In a prosthetic finger, a pair of links makes the fingertip curl as the knuckle bends. Design one link; index and ring finger use two each, so 4,000 a year.

Datum: the knuckle-side pin, with x toward the tip-side pin. Both pins are Ø1.96 and 37.9 mm apart. Sideways you have 1.2 mm between the lug and the tip's cheek.

Two neighbours lie in your plane:
- A spring coil, radius 3.9. Its centre is at (33.1, −4.6) with the finger straight, and swings round your far pin to (43.1, −4.2) in the fist.
- The knuckle's boss, radius 2.3, centred at (5.9, 3.8) in the fist.

With 5 kg on the straight fingertip, each link is pulled with 225 N. Pivots are greased, and play at the pins shows up as a loose fingertip.

A flat link 0.8 mm thick fits the gap with play on both sides. It is laser cut, and its holes are reamed to 2.0 mm so the fingertip does not rattle.

A straight link 2.8 mm wide would overlap the spring coil by 0.7 mm. So the bar bends 1.6 mm away from it near the far pin and clears it by about half a millimetre. Near the other pin it bends 0.9 mm the opposite way, which gives the knuckle's boss about 1 mm in the fist.

Those bends cost strength. The direct pull is 225 N / (2.8 × 0.8) = 100 MPa, but the 1.6 mm offset adds 225 × 1.6 / 1.05 = 343 MPa. Spring-hard 301 stainless carries the sum; soft sheet would straighten. The eyes have a radius of 2.2 mm, which leaves 117 MPa beside the holes and still lets the coil pass.

CAD program (CadQuery, mm):

```python
"""Coupling link."""

import cadquery as cq

FINGERS = {
    "index": ((87, -28.8, -1.5), -4.3, 38),
    "middle": ((88.5, -8.6, -3), -0.5, 44),
    "ring": ((86.5, 11.3, -4), 3.4, 38),
    "little": ((82.5, 30.7, -1.5), 6.8, 34),
}
BASE_PIN, TIP_PIN, COUPLER_T, EYE = 5 - 5j, 3.3 + 5.8j, 0.8, 2.3
PIN_D = 2


def flat_link(length, knees, thickness, half=1.4):
    """A flat link with two eyes; the knees take it round its neighbours."""
    eyes = [(0, 0), (length, 0)]
    lower = [(0, -half), *((x, y - half) for x, y in knees), (length, -half)]
    upper = [(length, half), *((x, y + half) for x, y in knees[::-1]), (0, half)]
    bar = (
        cq.Workplane("XY")
        .polyline(lower + upper)
        .close()
        .extrude(thickness)
        .edges("|Z")
        .filter(lambda e: 1e-3 < e.Center().x < length - 1e-3)
        .fillet(6)
    )
    discs = cq.Workplane("XY").pushPoints(eyes).circle(EYE - 0.1).extrude(thickness)
    return (
        bar.union(discs)
        .edges("|Z")
        .filter(lambda e: 1e-3 < min(e.Center().x, length - e.Center().x) < EYE)
        .fillet(1)
        .cut(cq.Workplane("XY").pushPoints(eyes).circle(PIN_D / 2).extrude(thickness))
    )


def coupler_sizes(finger):
    length = round(abs(FINGERS[finger][2] + TIP_PIN - BASE_PIN), 1)
    return length, ((6, -0.9), (length - 4.5, 1.6)), COUPLER_T


result = flat_link(*coupler_sizes("index"))
```
